Needed: the piece that joins a radiator's header pipe to a DN 80 valve on a transformer tank. We use 12,000 a year.

- Valve side: 150 mm square, four M16 bolts on a 160 mm circle, on the diagonals. The bolts need 2 mm of play, because two valves 1,200 mm apart must line up at once. A flat 5 mm rubber gasket seals the joint.
- Pipe side: welded steel tube, 88.9 mm outside (up to 1 % over), 3 mm wall. The tube's end must be located lengthwise, short of the gasket face.
- The oil bore must not be narrower than the tube's.
- Load: a bending moment of 861 Nm from the hanging radiator, and 2 bar of oil at 105 °C.
- At least 12 mm thick.

The outline and bolt pattern are given, so what remains is the seat for the tube and a true gasket face. I laser cut the blank from S235 plate, which welds well to the pipe, then turn face, bore and seat, and drill four 18 mm holes.

From the back, an 89.8 mm recess goes 10 mm deep and accepts the largest tube. It leaves a 4 mm shoulder with an 82.9 mm bore, equal to the tube's. The tube stops on this shoulder, so its end never reaches the gasket face and the length of the header is set without measuring.

That makes the plate 14 mm thick. Bolt rows are 113 mm apart, so the moment asks for 861 / 0.113 = 7.6 kN from two bolts, or 3.8 kN each, light work for M16. Corners are rounded to 4 mm.

The model, in build123d:

```python
"""Flange."""

from math import sqrt
from build123d import *

TUBE_D = 88.9
TUBE_WALL = 3
TUBE_MAX = 89.8  # flanges and panels take a tube that is 1% over
SHOULDER = 4  # in the flange, for the tube's end
FLANGE, FLANGE_T, FLANGE_R = 150, 14, 4
FLANGE_BORE = TUBE_D - 2 * TUBE_WALL
BOLT_CIRCLE, BOLT_HOLE = 160, 18
BOLT_SQUARE = BOLT_CIRCLE / sqrt(2)
ON = (Align.CENTER, Align.CENTER, Align.MIN)


def flange_plate(thickness, hole, bore=0):
    with BuildPart() as plate:
        with BuildSketch():
            RectangleRounded(FLANGE, FLANGE, FLANGE_R)
            with GridLocations(BOLT_SQUARE, BOLT_SQUARE, 2, 2):
                Circle(hole / 2, mode=Mode.SUBTRACT)
            if bore:
                Circle(bore / 2, mode=Mode.SUBTRACT)
        extrude(amount=thickness)
    return plate.part


with BuildPart() as flange:
    add(flange_plate(FLANGE_T, BOLT_HOLE, FLANGE_BORE))
    Cylinder(TUBE_MAX / 2, FLANGE_T - SHOULDER, align=ON, mode=Mode.SUBTRACT)

result = flange.part
```
